- 80 a year, four to a robot, all alike.
- The panel closes a short flat in the side of an indoor robot's base, beside a castor, and keeps shoes and fingers out.
- Datum: middle of the outer face, at its foot.
- The opening is 70 wide between two posts, and 120 high between floor plate and deck.
- Behind each edge the post has a backing strip, 8 long and 1.7 behind the outer face, between heights 4 and 116.
- One M3 screw comes up through the floor and one down through the deck, both at mid-width, 8.5 inward.
- Room: up to height 70 a swivelling castor sweeps to within 15 mm of the outer face.

With a screw from above and one from below, the natural shape is a channel: a web 120 high and a flange at each end. It is laser-cut from 1.5 mm 5052, bent twice and powder coated, with the nut holes masked.

The two flanges differ. The upper one is 18 deep. The lower one must stay out of the castor's way, so it stops at 13.5, which is 1.5 mm short of the sweep; 18 would be struck. An M3 clinch nut with a 6.3 mm body, 8.5 from the face, reaches 11.65 and still sits fully on it. A flange of 13 would hold the nut's body too, but its edge would be only 4.5 from the hole's centre, and an M3 clinch nut needs about 4.8, or the edge bulges and the nut grips less. At 13.5 it has 5.

The panel is 69.5 long, which leaves a 0.25 seam at each post. The posts' strips back the edges, so a single nut in each flange is enough. The blank is symmetrical about its middle, and one part therefore fits all four places.

The model, in CadQuery:

```python
"""Lobe side panel."""

import cadquery as cq

CLINCH = {3: (4.2, 6.3, 1.5), 4: (5.4, 7.9, 2), 5: (6.4, 8.7, 2), 6: (8.7, 11, 4)}  # self-clinching nuts: hole, body, height
LENGTH, CORNER_R = 700, 48
STEP_L = 50
SIDE_L = 364
CORNER_X = LENGTH / 2 - CORNER_R
LOBE_SIDE_L = CORNER_X - SIDE_L / 2 - STEP_L
SKIRT_H = 120
SHEET_T, SEAM, SCREW_LINE = 1.5, 0.25, 8.5
FLANGE = 18
LOBE_FLANGE = 13.5  # the lobes' lower flanges leave room for the castors to swivel, and 5 mm from the nut's centre to the edge
MIDDLE_NUT = [(0, SCREW_LINE)]

# a web with a flange at top and bottom; the inside radius is one thickness
panel = (
    cq.Workplane("YZ")
    .polyline([
        (0, 0), (LOBE_FLANGE, 0), (LOBE_FLANGE, SHEET_T), (SHEET_T, SHEET_T),
        (SHEET_T, SKIRT_H - SHEET_T), (FLANGE, SKIRT_H - SHEET_T), (FLANGE, SKIRT_H), (0, SKIRT_H),
    ])
    .close()
    .extrude(LOBE_SIDE_L / 2 - SEAM, both=True)
    .edges("|X").edges(">>Y[1]").fillet(SHEET_T)
    .edges("|X and <Y").fillet(2 * SHEET_T)
)

# the nut holes in both flanges
nut_holes = cq.Workplane("XY").pushPoints(MIDDLE_NUT).circle(CLINCH[3][0] / 2).extrude(SKIRT_H)

result = panel.cut(nut_holes)
```
